This part holds the servo that turns a small solar tracker's tower, and the four supports that catch the tower when it leans. Datum: the vertical turning axis, x along the servo's long side.

Requirements:
- Rest on four M3 pillars at (±34.65, 0) and (0, ±34.65) mm.
- Hold the servo from below, its ears against the underside. The case spans x -6.1 to 16.7 mm and is 12.2 mm wide; M2 screws go at x = -8.6 and 19.2 mm.
- Take four upright supports, 3 mm thick with tabs 6 mm wide and 3 mm long, centred 23.5 mm from the axis, a flat side toward it, and 90° apart. Their starting angle is free.
- Carry about 0.12 kg of tower and the servo's stall torque of 0.15 N m.
- Dry indoor use; 3,000 a year.

Stall torque puts 0.15 / 0.0278 = 5.4 N on each servo screw, which 3 mm plywood takes easily, so a laser-cut sheet will do.

I make the deck a 56 mm square with its corners toward the pillars: the holes then sit on a 49 mm square. The servo's window runs along a diagonal, 0.5 mm longer and 0.5 mm wider than the case.

That leaves the middles of the four sides for the supports, 45° away from the servo. On the servo's own line, a slot would leave only 1.6 mm of wood beside the outer screw hole. At the sides, each slot keeps 2.9 mm to the edge. Slots are 3.25 × 6.25 mm, which gives a 3 × 6 mm tab 0.25 mm for glue and for thick sheet.

CAD program (build123d, mm):

```python
"""Deck, drawn with its sides along x and y; turned 45 degrees counterclockwise, seen from above, it lies in the brief's datum."""

from build123d import *

PLY = 3
PLAY = 0.25  # of a tab in its slot: takes a sheet 8 % over size, and the glue
M3_HOLE = 3.2
M2_HOLE = 2.2
SERVO_L = 22.8
SERVO_W = 12.2
SERVO_PITCH = 27.8
SERVO_AXIS = 6.1  # from the short end
SERVO_PLAY = 0.5  # in its window
SERVO_MID = SERVO_AXIS - SERVO_L / 2
SERVO_HOLES = [SERVO_MID - SERVO_PITCH / 2, SERVO_MID + SERVO_PITCH / 2]
DECK = 56
DECK_R = 2
DECK_PITCH = 49
DECK_TURN = 45
GLIDER_AT = 23.5  # from the pan axis to the middle of its thickness
GLIDER_TAB = 6


def servo_window():
    """Window and screw holes of a 9 g servo, about its output."""
    with BuildSketch() as window:
        with Locations((SERVO_MID, 0)):
            Rectangle(SERVO_L + SERVO_PLAY, SERVO_W + SERVO_PLAY)
        with Locations(*[(x, 0) for x in SERVO_HOLES]):
            Circle(M2_HOLE / 2)
    return window.sketch


with BuildPart() as deck:
    with BuildSketch():
        RectangleRounded(DECK, DECK, DECK_R)
        with PolarLocations(GLIDER_AT, 4):
            Rectangle(PLY + PLAY, GLIDER_TAB + PLAY, mode=Mode.SUBTRACT)
        add(servo_window(), rotation=180 - DECK_TURN, mode=Mode.SUBTRACT)
    extrude(amount=PLY)
    with GridLocations(DECK_PITCH, DECK_PITCH, 2, 2):
        Hole(M3_HOLE / 2)

result = deck.part
```
